A drone's satellite receiver and compass sit in a small round head above the nose, and this piece carries the head. It stands on a seat 27 mm across, flat over the middle 22 mm, in a 1.85 mm plastic shell; heights count from that seat. The shell has a 16.3 mm hole with a flat toward the tail, 7.1 mm from its centre. A ring nut, M16 × 1, 21 mm across and 5 mm high, holds from below; a bed of sealant on the seat keeps rain out of the hole. On top the head brings a 20.7 mm spigot, 8 mm long, and a lug toward the tail, 3.8 mm wide and 3 mm deep. The body's crown rises 23.5 mm above the seat and should not shade the head. The cable's plug measures 10 × 4.5 mm. The compass must always face the same way, also after repair. The head is light, under 0.1 kg; rain runs down it; 60 a year.

Heading decides this part. A mast screwed into a thread would stop at a random angle, so this one never turns: the nut does. A flat on the M16 foot, 7 mm from the axis, lies against the flat of the hole and limits the twist to about 4°, even with all the play on one side. A 4 mm notch in the top takes the head's lug. Flat and notch face the same way and are milled in one set-up.

The rest is turned from 6061-T6 bar and painted. The body is 24 mm across and 38 mm tall, which lifts the head 14.5 mm above the crown. Its 21 mm bore takes the spigot and leaves a 1.5 mm wall, plenty for so light a head.

Below, the bore narrows to 12 mm. That still passes the plug, whose diagonal is 11 mm, and leaves a shoulder on the seat and metal for the thread. The foot is 7 mm long: shell, nut and hardly any more.

CAD program (CadQuery, mm):

```python
"""Navigation mast. It is held by a nut and never turned: the flat of its foot lies in the shell, and the head's lug in its notch."""

import cadquery as cq

FOOT_THREAD = 16
FOOT_L = 7
FOOT_BORE = 12
MAST_FLOOR = 4
NAV_MAST = (24, 38, 21)
NAV_FLAT = 7
NAV_NOTCH = (4, 3)


FOOT = [(FOOT_THREAD / 2 - 0.7, -FOOT_L), (FOOT_THREAD / 2, 0.7 - FOOT_L), (FOOT_THREAD / 2, 0)]


def mast_outside(d, height, bore):
    return FOOT + [(d / 2, 0), (d / 2, height - 0.3), (d / 2 - 0.3, height)]


def mast_inside(d, height, bore):
    return [(bore / 2 + 0.3, height), (bore / 2, height - 0.3), (bore / 2, MAST_FLOOR), (FOOT_BORE / 2, MAST_FLOOR), (FOOT_BORE / 2, -FOOT_L)]


width, depth = NAV_NOTCH

mast = (
    cq.Workplane("XZ")
    .polyline(mast_outside(*NAV_MAST) + mast_inside(*NAV_MAST))
    .close()
    .revolve(360, (0, 0, 0), (0, 1, 0))
)

flat = (
    cq.Workplane("XY", origin=(0, NAV_FLAT, -FOOT_L))
    .box(2 * FOOT_THREAD, FOOT_THREAD - NAV_FLAT, FOOT_L, centered=(True, False, False))
)

notch = (
    cq.Workplane("XZ", origin=(0, 0, NAV_MAST[1]))
    .slot2D(2 * depth + width, width, 90)
    .extrude(-NAV_MAST[0])
)

result = mast.cut(flat).cut(notch)
```
